- Two of these face each other across a spacer and form a U-shaped magnet track for an ironless linear motor. One part should serve as top and bottom.
- Datum: x from the track's open mouth, y from its middle, z 0 on the magnets' seat.
- Magnets: 22 of 64 x 25 x 7, from x 5 to 69, at a pitch of 28.5 along y. Two tracks butt end to end, and the pitch must carry on across the joint.
- Spacer: 26 high, x 77 to 105, with clearance holes for M6 at x 89: y ±57, ±171 and ±285 to tie the track together, y 0, ±114 and ±228 to bolt it down.
- An outer face may have to lie flat against another part.
- A coil blade 10 thick runs in the 12 gap between the magnets.
- The magnet rows attract each other with up to 6.7 kN: 35,200 mm² x 0.19 N/mm².
- Clean room, no oil. Four tracks a machine, so 96 yokes a year.

The yoke returns the magnets' flux and holds them apart, so it is mild steel plate. It is milled, ground flat where the magnets sit, and blackened.

The pull of 6.7 kN acts 40 mm out from the spacer and tries to close the mouth. At 11 mm thick each yoke bends in by about 0.03 mm, against 1 mm of air beside the blade. The flux needs less: by a rough sum, 0.7 T x 12.5 / 11 = 0.8 T. The thickness also lets the screw heads sink 6.5 mm, so the outer face stays flat, with 4.5 mm left under them.

Of the six tie holes three are counterbored and three threaded, in turn. Turned over, each thread meets the other yoke's screw, so one part makes both halves. The six ties share 6.7 x 40 / 12 = 22 kN, or 3.7 kN each.

The length is 22 x 28.5 = 627 mm less 0.2, so that two tracks butt without upsetting the pitch.

The part in FreeCAD (millimetres):

```python
"""Table track yoke. From the track's mouth along x; the magnets lie on z = 0. Turned over, its threads meet the other yoke's screws."""

import FreeCAD as App
import Part
from FreeCAD import Vector

DOWN = Vector(0, 0, -1)
CLEAR = {2: 2.4, 3: 3.4, 4: 4.5, 5: 5.5, 6: 6.6, 8: 9, 10: 11, 12: 13.5}
COUNTERBORE = {2: 4.4, 3: 6, 4: 8, 5: 9.5, 6: 11, 8: 14, 10: 18, 12: 20}
Y_POLE = 28.5
Y_POLES = 22
Y_YOKE_L = Y_POLE * Y_POLES
Y_YOKE_W = 105
Y_YOKE_T = 11
Y_SCREW_X = 89
Y_TIES = [4 * Y_POLE * (k - 2.5) for k in range(6)]
Y_MOUNTS = [4 * Y_POLE * (k - 2) for k in range(5)]


def block(x, y, z):
    """A block between limits."""
    return Part.makeBox(x[1] - x[0], y[1] - y[0], z[1] - z[0], Vector(x[0], y[0], z[0]))


def about(size, middle=0):
    return middle - size / 2, middle + size / 2


def holes(shape, points, way, d, depth):
    return shape.cut([Part.makeCylinder(d / 2, depth, point, way) for point in points])


def threaded(shape, points, way, m, depth):
    """Threads that run through, or into a drilling; they are drawn plain, whatever their pitch."""
    return holes(shape, points, way, m, depth)


def counterbored(shape, points, way, m, seat, depth):
    shape = holes(shape, points, way, COUNTERBORE[m], seat)
    return holes(shape, points, way, CLEAR[m], depth)


yoke = block((0, Y_YOKE_W), about(Y_YOKE_L - 0.2), (0, Y_YOKE_T))
yoke = counterbored(yoke, [Vector(Y_SCREW_X, y, Y_YOKE_T) for y in Y_TIES[::2] + Y_MOUNTS], DOWN, 6, 6.5, Y_YOKE_T)
yoke = threaded(yoke, [Vector(Y_SCREW_X, y, Y_YOKE_T) for y in Y_TIES[1::2]], DOWN, 6, Y_YOKE_T)

result = yoke
Part.show(result)
```
